Three of these air-driven soft fingers, 450 a year, hang from a gripper's housing and close on wet mozzarella whose underside lies 100 mm below the housing's food-side face, the datum. Each passes up through a D-shaped window 35.5 deep, 35 wide and 9 high, its flat 33 mm from the tool axis and its lowest 3 mm narrower by 0.5 a side; above lies a recess 42.9 by 42.4 and 3 high under a flat ledge, from which a hollow D-shaped spigot, 27.3 by 31, reaches 11 mm down, its flat 6.2 behind the window's. Between -0.3 and +1.2 bar the tip must open to a radius of 45 mm, close to 15 and press with 6.4 N, through 5 million picks and washing at 80 °C, with no crevice at the datum.

The finger must bend both ways on air alone and seal itself into the housing. I mould it in food-grade silicone of 60 Shore A. Six folds lengthen the back under pressure, while a 6 mm gripping wall keeps its length, so the finger curls inward. The folds' walls are 2 mm at the sides and in the middle of the back, but as drawn they thin at the rounded corners between, to 1.1 mm in the lowest valley, where the finger would tire first. The air room's half ellipse starts at x = 8 and the skin's at 5.5; before the mould is made, the room's must be centred at 5.5 too but cut off by the room's flat front, which stays at x = 6. That gives close to 2 mm all round and keeps the gripping wall at 6. Grooves 2.7 deep leave 3.3 mm lands that act as hinges. I estimate 7.7 N at the tip at 1.2 bar with the finger straight, and less once it has curled; both are to be tested.

The tip is a wedge with a lip some 3 mm inward, which reaches under the cheese. At the root, a 3 mm flange is as thick as the recess is high, and a 1 mm bead on top gives a squeeze of a quarter. The collar fills the space between window and spigot; its 2 mm side and back walls are pinched by 0.5 at the food side.

A one-piece core forms the air room. The folds must stretch by about a third to come off it, so the finger is blown off warm.

The part in CadQuery (millimetres):

```python
"""Finger. Z = 0 is the tip, so the housing's food-side face, the datum, lies at Z = 100. X runs outward from the gripping face, which is 34.5 from the tool axis."""

import math
import cadquery as cq

FINGER_L = 100
FINGER_W = 30
SHOULDER = 5.5  # the flat sides end and the elliptic back begins
CORNER_R = 1.5
FOLD_PITCH = 11.8
FIRST_VALLEY_Z = 94.6
VALLEY_DEPTHS = (21.5, 19.3, 18, 17, 16.4, 16)
CREST_DEPTHS = (33.4, 32.5, 31.7, 30.7, 29.9, 29)
VALLEY_R, CREST_R, FLANK = 1, 3.4, 78  # flank: degrees from the finger's length
WAIST = 0.3  # a side, at each valley
FOLD_WALL = 2
GRIP_WALL = 6
GROOVE_DEPTH, GROOVE_R, GROOVE_FLANK = 2.7, 2, 42
ROOT = ROOT_FRONT, ROOT_BACK, ROOT_HALF = -1.5, 34, 17.5  # the collar
ROOT_FLARE_H = 11
ROOT_STEP = 0.3  # the collar stands proud of the bellows
MOUTH = (4.7, 32, 15.5)  # front, back, half width
LIP_W, LIP_T = 2.3, 3  # the root flange, as thick as its recess is deep
BEAD_H, BEAD_FOOT, BEAD_CREST = 1, 1.8, 0.6  # the flange seals on this bead, which is soft enough for the housing to close on
TIP_ROWS = [  # z, front, back, half width
    (25, 0, 24.9, 15), (22.5, 0, 21.1, 15), (20.5, 0, 17.7, 15), (18.6, 0, 15.2, 14.9),
    (16.8, 0, 13.6, 14.8), (14.5, 0, 12.7, 14.6), (12, 0, 12.5, 14.4), (10, 0, 12.5, 14.3), (8, -0.2, 12.5, 14.2),
    (6, -1.1, 12.5, 14.1), (4, -2.4, 12.5, 14), (2, -3.3, 12.5, 13.9), (0, -3.6, 12.5, 13.8)]
TIP_ROOM_ROWS = [(27, 23.6, 12.8), (25, 20.7, 12.8), (22.5, 16.9, 12.8), (20.5, 13.9, 12.7), (18.8, 12, 12.4), (17, 10.6, 12)]  # z, back, half width
TIP_BACK, TIP_ANGLE, TIP_H, WEDGE_R, TIP_R = 2.5, 35, 16, 2, 1  # the wedge behind the lip
PLATE_T = 12
PLATE_Z = FINGER_L
DOME_Z = PLATE_Z + PLATE_T
LIP_Z = DOME_Z - LIP_T


def d_face(front, back, half, grow=0, z=0):
    """A finger's D section: flat front, short flat sides, half an ellipse for the back."""
    front, back, half, corner = front - grow, back + grow, half + grow, CORNER_R + max(grow, 0)
    shoulder = max(SHOULDER, front + corner + 0.5)
    return (
        cq.Workplane("XY", origin=(0, 0, z))
        .moveTo(shoulder, half)
        .lineTo(front + corner, half)
        .tangentArcPoint((-corner, -corner))
        .lineTo(front, corner - half)
        .tangentArcPoint((corner, -corner))
        .lineTo(shoulder, -half)
        .ellipseArc(back - shoulder, half, -90, 90)
        .close()
    )


def bellows_bands(wall):
    """The folds from the root to the last crest, for the skin (wall 0) or the room inside.
    A band is a crest, a flank or a valley: rows of (z, front, back, half width)."""
    top, crests = FIRST_VALLEY_Z + FOLD_PITCH / 2, (ROOT_BACK - ROOT_STEP, *CREST_DEPTHS)

    def arc(z, depth, r, waist, steps=range(-3, 4)):
        rows = []
        for turn in (math.radians(FLANK * k / 3) for k in steps):
            height = z - abs(r) * math.sin(turn)
            flare = max(1 - (top - height) / ROOT_FLARE_H, 0)
            front = GRIP_WALL if wall else (ROOT_FRONT + ROOT_STEP) * flare**3
            half = FINGER_W / 2 - wall - waist + (ROOT_HALF - ROOT_STEP - FINGER_W / 2) * flare**1.5
            rows.append((height, front, depth - wall + r * (1 - math.cos(turn)), half))
        return rows

    bands = [arc(top, crests[0], wall - CREST_R, 0, range(4))]
    for k, depth in enumerate(VALLEY_DEPTHS):
        z = FIRST_VALLEY_Z - k * FOLD_PITCH
        valley = arc(z, depth, VALLEY_R + wall, WAIST)
        crest = arc(z - FOLD_PITCH / 2, crests[k + 1], wall - CREST_R, 0, range(-3, 3 if k == len(VALLEY_DEPTHS) - 1 else 4))
        bands += [[bands[-1][-1], valley[0]], valley, [valley[-1], crest[0]], crest]
    return bands


def lofted(bands, tail):
    """One solid through the D sections of all bands; the tail runs on from the last one."""
    bands = [*bands, [bands[-1][-1], *tail]]
    first, *rest = [cq.Solid.makeLoft([d_face(*size, z=z).val() for z, *size in band]) for band in bands]
    return cq.Workplane(obj=first.fuse(*rest, glue=True).clean())


def root_bead():
    """Sealing bead round the top of the flange, over the middle of its seat."""
    outside, inside = [
        cq.Solid.makeLoft(
            [d_face(*ROOT, (LIP_W + side * width) / 2, LIP_Z + LIP_T + z).val() for z, width in ((0, BEAD_FOOT), (BEAD_H, BEAD_CREST))],
            True,
        )
        for side in (1, -1)
    ]
    return cq.Workplane(obj=outside).cut(cq.Workplane(obj=inside))


def finger_skin():
    """The finger's outside, as a solid."""
    # wedge behind the tip
    run = TIP_H * math.tan(math.radians(TIP_ANGLE))
    wedge = (
        cq.Workplane("XZ")
        .polyline([(TIP_BACK - run, -TIP_H), (TIP_BACK + run, -TIP_H), (TIP_BACK + run, TIP_H)])
        .close()
        .extrude(FINGER_W, both=True)
    )
    skin = lofted(bellows_bands(0), TIP_ROWS).cut(wedge)
    skin = (
        skin.faces("%PLANE")
        .sort(lambda f: f.Center().z)[1]
        .edges()
        .sort(lambda e: e.Center().z)[1:]
        .fillet(WEDGE_R)
    )
    skin = skin.faces("<Z").edges().fillet(TIP_R)

    # a groove across the gripping face behind each valley, and one above the tip
    grooves = cq.Workplane("XZ").placeSketch(groove_faces()).extrude(FINGER_W, both=True)
    collar = d_face(*ROOT, z=FINGER_L).extrude(LIP_Z - FINGER_L)
    lip = d_face(*ROOT, LIP_W, LIP_Z).extrude(LIP_T)
    return skin.cut(grooves).union(collar).union(lip).union(root_bead())


def groove_faces():
    """Vees with a round bottom, cut into x > 0."""
    flank = math.radians(GROOVE_FLANK)
    apex = GROOVE_DEPTH + GROOVE_R * (1 / math.sin(flank) - 1)
    mouth = ROOT_FRONT - ROOT_STEP
    half = (apex - mouth) * math.tan(flank)
    return (
        cq.Sketch()
        .push([(0, FIRST_VALLEY_Z - k * FOLD_PITCH) for k in range(len(VALLEY_DEPTHS) + 1)])
        .polygon([(apex, 0), (mouth, half), (mouth, -half), (apex, 0)])
        .reset()
        .vertices(">X")
        .fillet(GROOVE_R)
        .reset()
    )


def finger_room():
    """The air room: a chamber in each fold, joined along the gripping wall, and the mouth."""
    bands = bellows_bands(FOLD_WALL)
    chambers, top = lofted(bands, [(z, GRIP_WALL, back, half) for z, back, half in TIP_ROOM_ROWS]), bands[0][0][0]
    mouth = d_face(*MOUTH, z=top).extrude(LIP_Z + LIP_T + 5 - top)
    return chambers.union(mouth)


skin, room = finger_skin(), finger_room()
result = skin.cut(room)
```
